Each pole of a 690 V fuse holder is a deep shell closed by this shallow one, which faces the next pole or, on the last pole, the outside. F is mm in front of the mounting rail's face, H is mm above the rail's middle.

- Seam to outer face: 4.55 mm; the outline follows the deep shell.
- Surface path across the seam beside live metal: at least 10 mm. The deep shell can give up 5.75 mm of depth there.
- Dowels of the deep shell: 1.5 mm, at F41.6, H±38.5, to be melted over flush.
- Rivets: 2.5 mm shank at F15.5, H±21.1. The set end is 3.8 mm across and starts 2.15 mm from the seam.
- Coupling clips at F21.8, H±20.7: legs 5 x 1.4 mm, barbs catching 4.75 mm inside the outer face, and a 7.4 mm wide bar sunk 1.15 mm into that face.
- Fuse carrier: 3.4 mm bore at F57.3, H−19.2.
- Terminals: M4 screws on the seam at H±31.6, each with a cage 7.2 mm across the seam and 8 mm high that moves 5.4 mm.
- Contacts: 1 mm strip with its back at F24.8 and jaws at H9.1 and H−19.9. Their backup springs, of 1 mm wire at H9.1 and H−21.2, reach 2.95 mm into this shell.
- Foot: 35 mm top-hat rail. Its latch slides on a T guide from H−28 to H−38.5, 13.4 mm wide with an 11.2 mm neck, which both shells share.
- Quantity: 300,000 a year.

The seam decides this part. A plain butt joint only 1.5 mm wide would give far too short a path, so tongues 0.9 mm thick stand 5.5 mm out of the cover behind the live metal, at the case's ends and under the nose. The path runs in and out again: 11 mm.

It is injection moulded in flame-retardant PBT with 30 % glass, drawn across the seam with 0.5° draft.

At the clips the wall is thickened to the full 4.55 mm, so the barbs catch with 0.2 mm to spare. A recess 8 x 3 mm and 1.2 mm deep takes the clip's bar. The rivets' set ends sit in recesses 4.8 mm across and 2.4 mm deep, below the face that touches the next pole. The dowel holes are 1.6 mm, opening to 2.2 mm over the last 0.7 mm for the melted head. A 3.2 mm boss carries the carrier.

The model, in CadQuery:

```python
"""Cover shell, open side up: X is -F, Y is H, and Z is measured from the seam."""

from math import asin, atan2, cos, degrees, radians, sin, tan
import cadquery as cq

PITCH, HEIGHT, NOSE = 17.5, 81, 44
SHOULDER, FRONT, BACK = -44, -64, 5.5  # modular device of DIN 43880
WALL, RIB, DRAFT, PLAY, EDGE = 1.5, 1.2, 0.5, 0.25, 0.2
SIDE, TOP, NOSE_TOP = PITCH / 2, HEIGHT / 2, NOSE / 2
INSIDE = SIDE - WALL
GROOVE = (23.5, 26.4)
GROOVE_DEEP = 1
RIVET_AT, DOWEL_AT, DIMPLE_AT, CLIP_AT = (-15.5, 21.1), (-41.6, 38.5), (-40.3, 23.2), (-21.8, 20.7)
RIVET_D = 2.5
RIVET_ROLL_D = 3.8
RIVET_SINK = 2.4
STAKE_D = 2.1
BOSS_R = 3.5
DOWEL_D = 1.5
STAKE_H = 0.7
CLIP_W = 5
CLIP_T = 1.4
CLIP_BAR = 7.4
CLIP_SINK = 1.2  # recess round each coupling slot
RAIL, RAIL_LIP, BACK_MARKS = 35.3 / 2, 1.2, (8.5, -3.5, -9.5)
HOOK_TIP, HOOK_TOP, NOTCH_Y, NOTCH_Z = (3.3, 15), 26, 3.1, (20.3, 23.4)
GUIDE, GUIDE_X, GUIDE_Y, NECK_X, NECK_Y = (-38.5, -28), 6.7, 3.2, 5.6, 1.5
RECESS_Y = -5.7
FINGER = (-2.4, -24.4)
SCREW_X, SCREW_Z, ACCESS_D = -4.2, 31.6, 6.3  # the shells meet on the screws' axis
MOUTH_Y = (-25, -18.2)  # takes 10 mm2 with a ferrule, or a comb pin 4 x 1.5
TAIL_Y, TAIL_W, TAIL_END, STRIP = MOUTH_Y[0] + 0.2, 4.8, 36.9, 1  # the tail stands proud of the mouth's wall
CAGE_L = 8
CAGE_WINDOW = 5.2
CAGE_OPEN = 5.5
CAGE_TRAVEL = 5.4
APRON = 4.5
CAGE_W = CAGE_WINDOW + 2 * STRIP
BAY_X, BAY_Y = CAGE_W / 2 + 0.15, (-41.2, TAIL_Y + CAGE_OPEN + STRIP)
BAY_Z, CHAMBER_END = (SCREW_Z - (CAGE_L + PLAY) / 2, SCREW_Z + (CAGE_L + PLAY) / 2), 26.1
LAP, LAP_T, LAP_PLAY, LAP_Y, LAP_END = 5.5, 0.9, 0.15, -23.6, -11
END_LAPS, END_LAP_Z = [(-40, MOUTH_Y[0] - 0.05), (-17, -7.2)], 38.05
NOSE_LAP = [(-49, -20.45), (-42, -20.45), (-42, -26.1), (-41.1, -26.1), (-41.1, -21), (-41.5, -19.55), (-49, -19.55)]
CAP_D = 10.3
FOOT = (-34.4, -24.3)
TILT = 15
UPPER_JAW = 9.1
LOWER_JAW = -19.9
JAW_W = 5
TOE = 3.5
WIRE_D = 1
WIRE_X = CAP_D / 2 + STRIP + WIRE_D / 2
UPPER_WIRE, UPPER_LEG, LOWER_WIRE, LOWER_LEG = UPPER_JAW, 19, -21.2, 11.5
PLATE = FRONT + 1.4
PIVOT, TIE_AT, LUG_R = (-57.3, -19.2), (-61, 2.8), 2.5
SCOOP_R, SCOOP_Y, SCOOP_DEEP, SCOOP_SLOPE = 13.5, -52, 1.3, 7
PIVOT_D = 3.2
PIVOT_X = 5
SWING = 50
HEEL = (-7.2, -5.8)
ROOF_R = 38
ROOF_END = 13
GUARD_X = 5.6
GUARD_Y = (-48.6, -47.6)
PEG_D = 4
PEG_R = 14.5
PEG_X = 4
HEEL_R = (FOOT[0] - PIVOT[0]) * cos(radians(TILT)) + (FOOT[1] - PIVOT[1]) * sin(radians(TILT)) + HEEL[0]
PEG_ANGLE = degrees(asin((HEEL_R - PEG_D / 2) / PEG_R)) - TILT - SWING
SLOPE = tan(radians(DRAFT))
UP = cq.Vector(0, 0, 1)


def rect(us, vs):
    """A rectangle between two pairs of coordinates."""
    (u0, u1), (v0, v1) = sorted(us), sorted(vs)
    return [(u0, v0), (u1, v0), (u1, v1), (u0, v1)]


def rects(us, vs):
    """The same at both ends of the pole."""
    return [rect(us, [end * v for v in vs]) for end in (1, -1)]


def both_ends(at):
    return [at, (at[0], -at[1])]


def step(start, length, angle):
    """The point at a distance from start, leaning from the second axis toward the first."""
    return start[0] + length * sin(radians(angle)), start[1] + length * cos(radians(angle))


def level(x):
    """How far x, measured across the pole from its middle, lies from the shells' parting."""
    return abs(x - SCREW_X)


def prism(z, amount, *outlines):
    """Straight prisms from height z."""
    plane = cq.Workplane(origin=(0, 0, z))
    for points in outlines:
        plane = plane.polyline(points).close()
    return plane.extrude(amount)


def mitres(points):
    """Each corner of a counterclockwise outline, its walls' inward normals, and its shift as the walls move in by 1."""
    corners = [cq.Vector(p[0], p[1]) for p in points]
    normals = [UP.cross(end - start).normalized() for start, end in zip(corners, corners[1:] + corners[:1])]
    return [(at, a, b, (a + b) * (1 / (1 + a.dot(b))))
            for at, a, b in zip(corners, normals[-1:] + normals[:-1], normals)]


def drafted(amount, *outlines):
    """Prisms from z = 0 with the mould's draft; a corner's third number is its radius."""
    height = abs(amount)
    inset = height * SLOPE
    prisms = []
    for points in outlines:
        root, tip, faces = [], [], []
        for point, (at, a, b, shift) in zip(points, mitres(points)):
            if len(point) == 2:
                root.append([at])
                tip.append([at + shift * inset + UP * height])
                continue
            radius = point[2] if a.cross(b).z > 0 else -point[2]  # negative in a hollow corner
            centre = at + shift * radius
            ways = (a, shift.normalized(), b)
            root.append([centre - way * radius for way in ways])
            tip.append([centre - way * (radius - inset) + UP * height for way in ways])
            first = a * -1 if radius > 0 else b
            sector = cq.Solid.makeCone(abs(radius), abs(radius - inset), height, centre, UP, degrees(a.getAngle(b)))
            sector = sector.rotate(centre, centre + UP, degrees(atan2(first.y, first.x)))
            faces += [face for face in sector.Faces() if face.geomType() == "CONE"]
        for ring in (root, tip):
            edges = []
            for corner, following in zip(ring, ring[1:] + ring[:1]):
                if len(corner) == 3:
                    edges.append(cq.Edge.makeThreePointArc(*corner))
                edges.append(cq.Edge.makeLine(corner[-1], following[0]))
            faces.append(cq.Face.makeFromWires(cq.Wire.assembleEdges(edges)))
        for i in range(len(points)):
            wall = [root[i - 1][-1], root[i][0], tip[i][0], tip[i - 1][-1]]
            faces.append(cq.Face.makeFromWires(cq.Wire.makePolygon(wall, close=True)))
        solid = cq.Solid.makeSolid(cq.Shell.makeShell(faces))
        prisms.append(solid if amount > 0 else solid.mirror("XY"))
    return cq.Workplane().newObject(prisms)


def cone(at, radius, amount, z=0, way=-1):
    """A round prism that narrows with the mould's draft, or widens if way is 1."""
    height = abs(amount)
    return cq.Workplane(obj=cq.Solid.makeCone(
        radius, radius + way * height * SLOPE, height, cq.Vector(at[0], at[1], z), cq.Vector(0, 0, amount / height)))


depth, floor = level(-SIDE), level(-INSIDE)

# The outside, with the open side down
part = drafted(depth, [
    (0, -TOP, 0.6), (0, GUIDE[0]), (GUIDE_Y, GUIDE[0]), (GUIDE_Y, GUIDE[1]), (0, GUIDE[1]),
    (0, RAIL), (RAIL_LIP, RAIL), HOOK_TIP, (BACK, HOOK_TIP[1]), (BACK, HOOK_TOP), (0, TOP, 0.6),
    (SHOULDER, TOP, 0.6), (SHOULDER, NOSE_TOP), (FRONT, NOSE_TOP),
    (FRONT, -NOSE_TOP), (SHOULDER, -NOSE_TOP), (SHOULDER, -TOP, 0.6),
]).faces(">Z").edges().chamfer(EDGE)

recess = prism(level(-GUIDE_X), depth, [  # room for the latch's sides
    (RECESS_Y, -RAIL), (RECESS_Y, GUIDE[0]), (RECESS_Y - 1.2, -TOP - 0.5), (BACK, -TOP - 0.5),
    (BACK, FINGER[1]), FINGER, (FINGER[0], -RAIL),
])
recess = recess.edges("|Z").edges(cq.selectors.BoxSelector((-10, GUIDE[1], 0), (10, 0, 10))).fillet(1.3)
part = part.cut(recess)
part = part.cut(prism(level(-NECK_X), depth, rect((-0.2, NECK_Y), (-TOP, GUIDE[1] + 0.5))))  # neck of the T guide

for at, radius, sink in (
    (RIVET_AT, RIVET_ROLL_D / 2 + 0.5, RIVET_SINK),
    (DOWEL_AT, STAKE_D / 2 + 0.05, STAKE_H),
    (DIMPLE_AT, 0.6, 0.25),
):
    part = part.cut(cq.Workplane(origin=(0, 0, depth)).pushPoints(both_ends(at)).circle(radius).extrude(-sink))

middle = sum(MOUTH_Y) / 2
bevel = prism(BAY_X, WALL, [  # the thin edge beside each mouth is set back
    (middle - 5.5, -TOP - 0.7), (middle + 5.5, -TOP - 0.7), (middle + 4.1, -TOP + 0.7), (middle - 4.1, -TOP + 0.7),
])
part = part.cut(bevel).cut(bevel.mirror("XZ"))
part = part.cut(
    cq.Workplane(origin=(0, 0, depth)).pushPoints(both_ends(CLIP_AT)).rect(3, CLIP_BAR + 0.6).extrude(-CLIP_SINK))

# The finger scoop
axis = step((0, 0), 1, -90 - SCOOP_SLOPE)
scoop = (
    cq.Workplane(cq.Plane(
        origin=(SCOOP_Y, NOSE_TOP - SCOOP_DEEP + SCOOP_R, -level(0)), xDir=(axis[0], axis[1], 0), normal=(0, 0, -1)))
    .moveTo(-SCOOP_R, 0)
    .threePointArc((-SCOOP_R * cos(radians(45)), SCOOP_R * sin(radians(45))), (0, SCOOP_R))
    .lineTo(15, SCOOP_R)
    .lineTo(15, 0)
    .close()
    .revolve(360, (0, 0, 0), (1, 0, 0))
    .intersect(cq.Workplane(origin=(SCOOP_Y, 0, 0)).box(40, NOSE_TOP + 0.5, 40, centered=(True, False, True)))
)
part = part.cut(scoop)

bed, end, throat = TAIL_Y + 0.1, TOP - WALL, TAIL_Y + CAGE_TRAVEL
slot, niche = (TAIL_Y - STRIP - 0.1, bed), BAY_Y[1] + APRON + 0.3
toes = (UPPER_JAW - JAW_W / 2 - TOE, LOWER_JAW + JAW_W / 2 + TOE)
toe_x = slot[0] - 1
seat = [(at - shift * LAP_PLAY).toTuple()[:2] for at, _, _, shift in mitres(NOSE_LAP)]

# Fuse chamber, with ribs that hold the contacts' toes
part = part.cut(drafted(floor, [
    (FRONT - 1, -NOSE_TOP - 1), (PIVOT[0] + 3, -NOSE_TOP - 1), (PIVOT[0] + 3, WALL - NOSE_TOP),
    (seat[6][0], WALL - NOSE_TOP), seat[6], seat[5], seat[4], (seat[4][0], -CHAMBER_END), (bed, -CHAMBER_END),
    (bed, toes[1] - 1.8), (toe_x, toes[1] - 1.8), (toe_x, toes[1] + RIB), (bed, toes[1] + RIB),
    (bed, toes[0] - RIB), (toe_x, toes[0] - RIB), (toe_x, toes[0] + 1.8), (bed, toes[0] + 1.8),
    (bed, ROOF_END), (BAY_Y[0], ROOF_END), (BAY_Y[0], 0), (FRONT - 1, 0),
]))

# The nose's roof covers the fuse until it is dead, and leads it into the jaws
nose = drafted(floor, rect((FRONT - 1, FOOT[0]), (-WALL, TOP))).intersect(cone(PIVOT, ROOF_R, floor))
part = part.cut(nose)

loft_room = drafted(floor, [
    (SHOULDER - 3, ROOF_END + RIB), (bed, ROOF_END + RIB), (bed, CHAMBER_END), (BAY_Y[0], CHAMBER_END),
    (BAY_Y[0], NOSE_TOP - WALL), (SHOULDER - 3, NOSE_TOP - WALL),
]).cut(cone(PIVOT, ROOF_R + RIB, floor, way=1))
part = part.cut(loft_room)

part = part.cut(drafted(floor, *rects(
    (END_LAPS[0][0], slot[0] - STRIP - RIB), (BAY_Z[1] + 1.1, END_LAP_Z - LAP_PLAY))))

# Rear chamber, walled off from all live metal
corner = 0.5
left, boss_x, lap_x = LAP_Y + LAP_T + LAP_PLAY, RIVET_AT[0] + 2.5, LAP_END + LAP_PLAY
lap_z = CHAMBER_END - LAP_T - LAP_PLAY
rear = drafted(floor, [
    (left, -RIVET_AT[1], corner), (boss_x, -RIVET_AT[1]), (boss_x, -lap_z), (lap_x, -lap_z), (lap_x, -CHAMBER_END),
    (RECESS_Y - WALL, -CHAMBER_END, corner), (RECESS_Y - WALL, WALL - RAIL, corner), (-WALL, WALL - RAIL, corner),
    (-WALL, RAIL + WALL, corner), (NOTCH_Y - WALL, RAIL + WALL, corner), (NOTCH_Y - WALL, CHAMBER_END, corner),
    (lap_x, CHAMBER_END), (lap_x, lap_z), (boss_x, lap_z), (boss_x, RIVET_AT[1]), (left, RIVET_AT[1], corner),
])
for at in both_ends(RIVET_AT):
    rear = rear.cut(cone(at, BOSS_R, floor, way=1))
part = part.cut(rear)

# Its ends, beyond the floors of the unused terminal chambers
bay_x, niche_z = BAY_Y[1] + RIB, (BAY_Z[1] - STRIP - 1.3, BAY_Z[1] + 1)
end_lap_x, end_lap_z = END_LAPS[1][1] + LAP_PLAY, END_LAP_Z - LAP_PLAY
part = part.cut(drafted(
    floor,
    [
        (bay_x, BAY_Z[0], corner), (NOTCH_Y - WALL, BAY_Z[0]), (NOTCH_Y - WALL, BAY_Z[0] + 1.9),
        (-1 - GROOVE_DEEP, end, corner), (end_lap_x, end), (end_lap_x, end_lap_z), (bay_x, end_lap_z),
        (bay_x, niche_z[1]), (niche + 1, niche_z[1], corner), (niche + 1, niche_z[0], corner),
        (bay_x, niche_z[0], corner),
    ],
    [
        (bay_x, -end_lap_z), (RECESS_Y - WALL, -end_lap_z, corner), (RECESS_Y - WALL, -BAY_Z[0], corner),
        (bay_x, -BAY_Z[0], corner), (bay_x, -niche_z[0], corner), (niche + 1, -niche_z[0], corner),
        (niche + 1, -niche_z[1], corner), (bay_x, -niche_z[1]),
    ],
))

# Cage pocket, and the seats of the pressure plate's ears
part = part.cut(drafted(BAY_X, *rects(BAY_Y, BAY_Z)))
part = part.cut(drafted(BAY_X, *rects((slot[0] - STRIP, TAIL_Y - STRIP + 0.1), (SCREW_Z, TAIL_END + 0.15))))

# Room for the tail's end and the cage's apron
part = part.cut(drafted(CAGE_WINDOW / 2, *rects(slot, (SCREW_Z, TAIL_END + 0.15))))
part = part.cut(drafted(CAGE_WINDOW / 2, *rects((throat, niche), (BAY_Z[1] - STRIP - 0.3, BAY_Z[1]))))

# Slots for the contacts
part = part.cut(drafted(TAIL_W / 2 + 0.1, *[
    rect(slot, (start - way * 0.15, way * (BAY_Z[0] + 0.05))) for start, way in ((UPPER_JAW, 1), (LOWER_JAW, -1))]))

# Wire mouths, which narrow to the cage's window
lean = step((0, 0), 1, 158)
roof = cq.Plane(origin=(0, BAY_Z[1], CAGE_WINDOW / 2 - 0.1), xDir=(1, 0, 0), normal=(0, lean[0], lean[1]))
funnel = drafted(BAY_X, [
    (MOUTH_Y[0], SCREW_Z), (throat, SCREW_Z), (throat, BAY_Z[1] + 0.4), (MOUTH_Y[1], TOP - 1),
    (MOUTH_Y[1], TOP + 1), (MOUTH_Y[0], TOP + 1),
]).cut(cq.Workplane(roof).rect(100, 100).extrude(-20))
part = part.cut(funnel).cut(funnel.mirror("XZ"))

# The legs of each backup spring lie in grooves
wires = ((UPPER_WIRE, UPPER_LEG), (LOWER_WIRE, LOWER_LEG))
part = part.union(prism(
    floor, WIRE_X - 0.15 - INSIDE, *[rect((bed - 7, bed + 0.5), (z - 1.7, z + 1.7)) for z, _ in wires]))
part = part.cut(drafted(
    floor + PLAY, *[rect((TAIL_Y - leg, bed + 0.4), (z - 0.7, z + 0.7)) for z, leg in wires]))
# the groove for its back ends at the bends, which leaves a wall to the clip's recess
part = part.cut(drafted(
    level(-WIRE_X), *[rect((bed, bed + WIRE_D + 0.1), (z - 0.7, z + 0.7)) for z, _ in wires]))

for z in (SCREW_Z, -SCREW_Z):  # access holes, narrower inside than the screw's head
    part = part.cut(cq.Workplane(obj=cq.Solid.makeCone(
        ACCESS_D / 2, ACCESS_D / 2 - 0.25, 3, cq.Vector(SHOULDER, z, 0), cq.Vector(1, 0, 0))))

# Seat of the carrier's plate; below the tie lug it is eased for the swing
swing_r = PIVOT[0] - PLATE - PLAY
plate_seat = (
    cq.Workplane()
    .moveTo(FRONT - 1, -NOSE_TOP - 1)
    .lineTo(*step(PIVOT, swing_r, -150))
    .threePointArc(step(PIVOT, swing_r, -120), step(PIVOT, swing_r, -90))
    .lineTo(PLATE + PLAY, TIE_AT[1])
    .lineTo(PLATE, TIE_AT[1])
    .lineTo(PLATE, NOSE_TOP + 1)
    .lineTo(FRONT - 1, NOSE_TOP + 1)
    .close()
    .extrude(depth)
)
lug_r = LUG_R + PLAY
upper, lower = step(TIE_AT, lug_r, 30), step(TIE_AT, lug_r, 150)
tie_lug = (
    cq.Workplane()
    .moveTo(*lower)
    .threePointArc((TIE_AT[0] + lug_r, TIE_AT[1]), upper)
    .lineTo(*step(upper, 4.5, -60))
    .lineTo(*step(lower, 4.5, -120))
    .close()
    .extrude(depth)
)
part = part.cut(plate_seat).cut(tie_lug)

part = part.cut(drafted(depth + 1, *rects((SHOULDER - 1, SHOULDER + GROOVE_DEEP), GROOVE)))

# Between the side walls the hook's back is cored, leaving two ribs
part = part.cut(drafted(
    floor,
    rect((BACK - GROOVE_DEEP, BACK + 1), (0, NOTCH_Z[0] - RIB)),
    [(BACK - GROOVE_DEEP, HOOK_TOP), (BACK + 1, HOOK_TOP), (BACK + 1, end), (0.6 - GROOVE_DEEP, end)],
    rect((NOTCH_Y, BACK + 1), NOTCH_Z),
))

# This rib keeps a finger from the upper jaws
part = part.union(prism(floor, GUARD_X - INSIDE, rect(GUARD_Y, (UPPER_JAW - 1, NOSE_TOP - 3))))

pivot = (
    cq.Workplane(origin=(PIVOT[0], PIVOT[1], floor))
    .circle(PIVOT_D / 2)
    .extrude(PIVOT_X - INSIDE)
    .faces("<Z")
    .edges()
    .chamfer(0.3)
)
part = part.union(pivot)

peg_at = step(PIVOT, PEG_R, PEG_ANGLE)
peg = cone(peg_at, PEG_D / 2, PEG_X - INSIDE, floor).cut(
    cone(peg_at, PEG_D / 2 - RIB, PEG_X - INSIDE, floor, way=1))
part = part.union(peg)

# Ledges for the clips' barbs
ledges = drafted(-floor, *rects((LAP_Y, RIVET_AT[0] - 2.6), (CLIP_AT[1] - 4.8, CHAMBER_END + 0.5)))
part = part.union(ledges.translate((0, 0, floor)))

clip_x, clip_y = (CLIP_T + 0.3) / 2, (CLIP_W + 0.1) / 2
part = part.cut(drafted(depth, *rects(
    (CLIP_AT[0] - clip_x, CLIP_AT[0] + clip_x), (CLIP_AT[1] - clip_y, CLIP_AT[1] + clip_y))))
for at in both_ends(RIVET_AT):
    part = part.cut(cone(at, RIVET_D / 2 + 0.08, depth))

# The cover's tongues
part = part.union(drafted(
    -LAP,
    [
        (LAP_Y, -CHAMBER_END), (LAP_END, -CHAMBER_END), (LAP_END, LAP_T - CHAMBER_END),
        (LAP_Y + LAP_T, LAP_T - CHAMBER_END), (LAP_Y + LAP_T, CHAMBER_END - LAP_T),
        (LAP_END, CHAMBER_END - LAP_T), (LAP_END, CHAMBER_END), (LAP_Y, CHAMBER_END),
    ],
    *rects(END_LAPS[0], (END_LAP_Z, END_LAP_Z + LAP_T)),
    *rects(END_LAPS[1], (END_LAP_Z, END_LAP_Z + LAP_T)),
    NOSE_LAP,
))

for points, radius in ((both_ends(DOWEL_AT), DOWEL_D / 2 + 0.05), ([PIVOT], 0.7)):
    part = part.cut(cq.Workplane(origin=(0, 0, -1)).pushPoints(points).circle(radius).extrude(depth + 2))

# Shallow marks in the rail's seat
part = part.cut(cq.Workplane().pushPoints([(0, z) for z in BACK_MARKS]).rect(0.8, 4.5).extrude(3))

result = part.mirror("XY")
```
